The palm of a pruner's user rests on the back of a cast, powder-coated handle, 18 mm wide. We need a soft, bright pad there that can't peel or creep under a 200 N squeeze with wet gloves.

Measured from the lever's pivot (X rearward, Y up, mm), the finished back runs through (38, 44.3), (43, 38), (49.5, 33.2), (57.3, 31.3), (76, 32.3), (98, 30.9), (116.7, 27.2) and (130, 22.9), with well-rounded edges. The pad must follow that form. The casting beneath will be cut to suit you, but it is hollow: its inner roof lies at Y 25.5 at X 58, 26.4 at X 80 and 23.9 at X 107, and must keep about 2 mm of metal.

Expect sap, sun and soil, and 100,000 pads a year.

A glued pad would rely on its bond to the paint, so this one is orange TPE moulded straight over the coated casting and held by shape.

Its underside follows a seam about 2 mm above the hollow's roof: Y 27.5 at X 57, 28.7 at X 80 and 26.2 at X 107. That leaves roughly 3.5 mm of TPE under the palm. The outside continues the handle's own rounded form, so there is no raised edge to catch a glove.

Six dovetail recesses in the underside close round keys on the casting. Each is 1.2 mm deep, 7 mm across the handle and 10 mm long at its bottom, narrowing towards the seam. The undercut stops the pad from lifting, and the end faces stop it from creeping along the handle.

The thin metal roof needs a mandrel behind it while the TPE is injected.

CAD program (FreeCAD, mm):

```python
"""Soft grip."""

from math import radians, sqrt, tan
import FreeCAD as App
import Part
from FreeCAD import Vector

FRAME_W = 18
DRAFT = 2
FRAME_OUTLINE = [
    [(-8.4, 7.9, 0.3), (-2, 12.6, 0.8), (5, 16, 1), (14, 17.9, 1), (21.5, 17.8, 1), (26.5, 20, 1), (30.5, 21, 1),
     (35, 19.2, 1), (40, 17, 1.2), (47, 15, 1.5), (56, 14.1, 1.5), (65, 14.5, 1.5), (80.5, 17.3, 1.5),
     (93, 18.2, 1.5), (107.5, 16.8, 1.5), (121.5, 13.5, 1.5), (125.6, 11.3, 1.5)],
    [(128.5, 8.4, 1.5), (131.5, 7.3, 1.5), (135.3, 8.1, 2), (138.2, 11.1, 3), (139.2, 15, 4), (138.1, 18.3, 4.5),
     (135.3, 20.9, 5), (130, 22.9, 6), (116.7, 27.2, 8), (98, 30.9, 9), (76, 32.3, 9), (66, 31.9, 9),
     (57.3, 31.3, 9), (49.5, 33.2, 7), (43, 38, 4.5), (39.8, 42.2, 2.5), (38, 44.3, 2), (35.3, 44.7, 2),
     (29, 44.1, 3), (19.3, 42.8, 3.5), (7, 40.4, 3), (2, 39.1, 2.5), (-0.6, 37.1, 1.8), (-1.8, 33.5, 1.5),
     (-4.9, 21, 1.2)]]
GRIP_SEAM = [(34.2, 46), (36.7, 40.3), (40.3, 35.6), (45.7, 31), (51, 28.5), (57, 27.5), (67.3, 28.2), (80, 28.7),
             (92.5, 28.2), (107, 26.2), (118, 23), (125, 21), (128.4, 21.6), (130, 24)]
KEYS, KEY_LENGTH, KEY_HEIGHT, KEY_W, KEY_ANGLE = 6, 10, 1.2, 7, 60  # dovetails under the grip


def slope(angle):
    return tan(radians(angle))


def spline(points, **options):
    curve = Part.BSplineCurve()
    curve.interpolate(Points=points, **options)
    return curve.toShape()


def with_mirror_image(shape):
    return shape.fuse(shape.mirror(Vector(0, 0, 0), Vector(0, 0, 1)))


def crowned(outline, width):
    """A body with flat sides, lofted so that its edges are drafted from the middle plane and rounded."""
    spots = [spot for run in outline for spot in run] + outline[0][:1]
    points = [Vector(x, y, 0) for x, y, _ in spots]
    steps = [b - a for a, b in zip(points, points[1:])]
    ways = [step * (1 / step.Length) for step in steps[-1:] + steps + steps[:1]]
    inward = [Vector(0, 0, 1).cross(u + v) * (1 / (1 + u.dot(v))) for u, v in zip(ways, ways[1:])]
    along = [0.0]
    for step in steps:
        along.append(along[-1] + step.Length)
    corners = [0]
    for run in outline:
        corners.append(corners[-1] + len(run))
    layers = []
    for t in (k / 16 for k in range(17)):
        z = width / 2 * t * (2.1 - t) / 1.1
        insets = [z * slope(DRAFT) + r * t ** max(2, sqrt(width / r)) for _, _, r in spots]
        ring = [p + n * inset + Vector(0, 0, z) for p, n, inset in zip(points, inward, insets)]
        edges = [spline(ring[a:b + 1], Parameters=along[a:b + 1]) for a, b in zip(corners, corners[1:])]
        layers.append(Part.Wire(edges))
    side = Part.makeLoft(layers, True, False, False, 8)
    return with_mirror_image(side)


def dovetail():
    """The upper half of a key, along X, drafted from the middle plane."""
    wide = KEY_LENGTH / 2
    narrow = wide - 2 * KEY_HEIGHT / slope(KEY_ANGLE)
    ends = []
    for z in (0, KEY_W / 2):
        inset = z * slope(2 * DRAFT)
        x1 = narrow - inset / slope(KEY_ANGLE)
        x2 = wide - inset / slope(KEY_ANGLE / 2)
        y = KEY_HEIGHT - inset
        ends.append([Vector(-x1, -y, z), Vector(x1, -y, z), Vector(x2, y, z), Vector(-x2, y, z)])
    foot, top = ends
    sides = [[foot[i - 1], foot[i], top[i], top[i - 1]] for i in range(4)]
    faces = [Part.Face(Part.makePolygon(loop + loop[:1])) for loop in ends + sides]
    return Part.Solid(Part.Shell(faces))


def grip_room():
    """All that lies above the grip's seam, less the dovetails that key the grip to the frame."""
    points = [Vector(x, y, 0) for x, y in GRIP_SEAM]
    seam = spline(points)
    corner = Vector(GRIP_SEAM[-1][0], GRIP_SEAM[0][1], 0)
    outline = Part.Wire([seam] + Part.makePolygon([points[-1], corner, points[0]]).Edges)
    room = Part.Face(outline).extrude(Vector(0, -slope(DRAFT), 1) * FRAME_W)
    for u in ((k + 0.6) / (KEYS + 0.6) for k in range(KEYS)):
        spot = seam.getParameterByLength(u * seam.Length)
        key = dovetail()
        key.Placement = App.Placement(seam.valueAt(spot), App.Rotation(Vector(1, 0, 0), seam.tangentAt(spot)))
        room = room.cut(key)
    return with_mirror_image(room)


result = crowned(FRAME_OUTLINE, FRAME_W).common(grip_room())
Part.show(result)
```
